Along the back of each digit of a rehabilitation glove runs a chain of air bellows. Between two bellows, this part ties the chain to the cloth over a finger bone and passes the air on.

- Datum: the common axis of the two bellows, at the part's middle.
- From each end it takes a neck of 9.4 mm outside diameter and up to 7.9 mm long. The necks must be held and sealed for good. They vary a little in size and have a parting line.
- The bellows' folds are 16.5 mm across and must not rub on the cloth.
- The cloth is 2 mm neoprene. The needle comes straight down.
- The next finger's chain is 20 mm away.
- Air at +150 to -80 kPa; a thrust of up to 21 N from either neck.
- 270,000 a year.

Cement is the simplest lasting seal for necks that vary, so the block needs a full-length socket, in a plastic that takes both cement and needle. At 270,000 a year that means injection-moulded PA6.

The socket's bore is 9.7 mm at each mouth, which leaves 0.15 mm of cement all round, with a lead-in for the neck. Two pins, one from each end, meet at the middle. Their 0.6° draft narrows the bore to 9.5 mm there.

A frame 16.5 mm long, 13.5 mm wide and 18 mm high surrounds the socket. Both sides are open, which keeps the frame's walls at 1.3 to 1.5 mm. A 1 mm web from sole to roof braces the frame and carries the socket.

The sole is 9.5 mm below the axis, so folds of 8.25 mm radius stay clear of the cloth. The foot is 0.9 mm thick and 18.5 mm wide. It stands out 2.5 mm on each side, where the needle has a clear way down.

The model, in build123d:

```python
"""Anchor block. The block between two bellows. Its socket takes a neck from each end, and the air passes through."""

import math
from build123d import *

NECK_D = 9.4
BLOCK_LENGTH, BLOCK_WIDTH, BLOCK_HEIGHT, BLOCK_EDGE = 16.5, 13.5, 18, 1.2
BLOCK_WALL = 1.5
BLOCK_PLATE = 1.3
WINDOW_CORNER = 0.8
AXIS_HEIGHT = 9.5
FOOT_WIDTH, FOOT_THICKNESS, FOOT_CORNER = 18.5, 0.9, 1.5  # the needle comes straight down through the foot, on both sides of the block
CEMENT = 0.15  # the bond line round a neck at its socket's mouth
SOCKET_D, SOCKET_BORE, SOCKET_WEB = 11.6, NECK_D + 2 * CEMENT, 1
SOCKET_RIB_D, SOCKET_RIB, SOCKET_RIB_PITCH = 12.3, 1.5, 2.9
SOCKET_RIBS = [SOCKET_RIB_PITCH * k for k in (1.5, 0.5, -0.5, -1.5)]
DRAFT, LEAD_IN = 0.6, 0.3
BLOCK_MIDDLE, SLOPE = BLOCK_HEIGHT / 2 - AXIS_HEIGHT, math.tan(math.radians(DRAFT))


def turned(profile, axis=Axis.X):
    """A solid of revolution from points (along the axis, radius)."""
    with BuildPart() as part:
        with BuildSketch(Plane(axis.position, x_dir=axis.direction, z_dir=(0, 1, 0) if abs(axis.direction.Y) < 0.5 else (0, 0, 1))):
            with BuildLine():
                Polyline(*profile, close=True)
            make_face()
        revolve(axis=axis)
    return part.part


def block_window(reach):
    with BuildPart() as part:
        with BuildSketch(Plane.XZ):
            with Locations((0, BLOCK_MIDDLE)):
                RectangleRounded(BLOCK_LENGTH - 2 * BLOCK_WALL, BLOCK_HEIGHT - 2 * BLOCK_PLATE, WINDOW_CORNER)
        extrude(amount=reach, both=True, taper=-DRAFT)
    return part.part


def socket_bore(floor, past=1):
    """The room for a neck, from outside the front wall in to x = floor."""
    r, face = SOCKET_BORE / 2, BLOCK_LENGTH / 2
    mouth = face - LEAD_IN
    return turned([(floor, 0), (floor, r - SLOPE * (mouth - floor)), (mouth, r), (face, r + LEAD_IN), (face + past, r + LEAD_IN), (face + past, 0)])


def block_frame(start):
    """A frame on a sewing foot, open at both sides. A web from sole to roof braces it, and carries a ribbed socket from x = start to the front wall."""
    with BuildPart() as part:
        with BuildSketch(Plane.YZ) as section:
            with Locations((0, BLOCK_MIDDLE)):
                Rectangle(BLOCK_WIDTH, BLOCK_HEIGHT)
            fillet(section.vertices().group_by(Axis.Y)[-1], BLOCK_EDGE)
        extrude(amount=BLOCK_LENGTH / 2, both=True, taper=DRAFT)
        add(block_window(BLOCK_WIDTH), mode=Mode.SUBTRACT)
        with BuildSketch(Plane.YZ):
            with Locations((0, FOOT_THICKNESS / 2 - AXIS_HEIGHT)):
                Rectangle(FOOT_WIDTH, FOOT_THICKNESS)
        extrude(amount=BLOCK_LENGTH / 2, both=True, taper=DRAFT)
        fillet([e for e in part.edges().filter_by(Axis.Z, tolerance=2) if abs(e.center().Y) > BLOCK_WIDTH / 2 + 1 and abs(e.center().X) > 1], FOOT_CORNER)
        with BuildSketch(Plane.YZ.offset(start)):
            Circle(SOCKET_D / 2)
            with Locations((0, BLOCK_MIDDLE)):
                Rectangle(SOCKET_WEB, BLOCK_HEIGHT - BLOCK_PLATE)
        extrude(amount=(BLOCK_LENGTH - BLOCK_WALL) / 2 - start)
        with Locations(*[(x, 0, 0) for x in SOCKET_RIBS if x > start]):
            Cylinder(SOCKET_RIB_D / 2, SOCKET_RIB, rotation=(0, 90, 0))
    return part.part


def anchor_bores():
    return [socket_bore(0), Rot(0, 0, 180) * socket_bore(0)]


with BuildPart() as part:
    add(block_frame((BLOCK_WALL - BLOCK_LENGTH) / 2))
    add(anchor_bores(), mode=Mode.SUBTRACT)

result = part.part
```
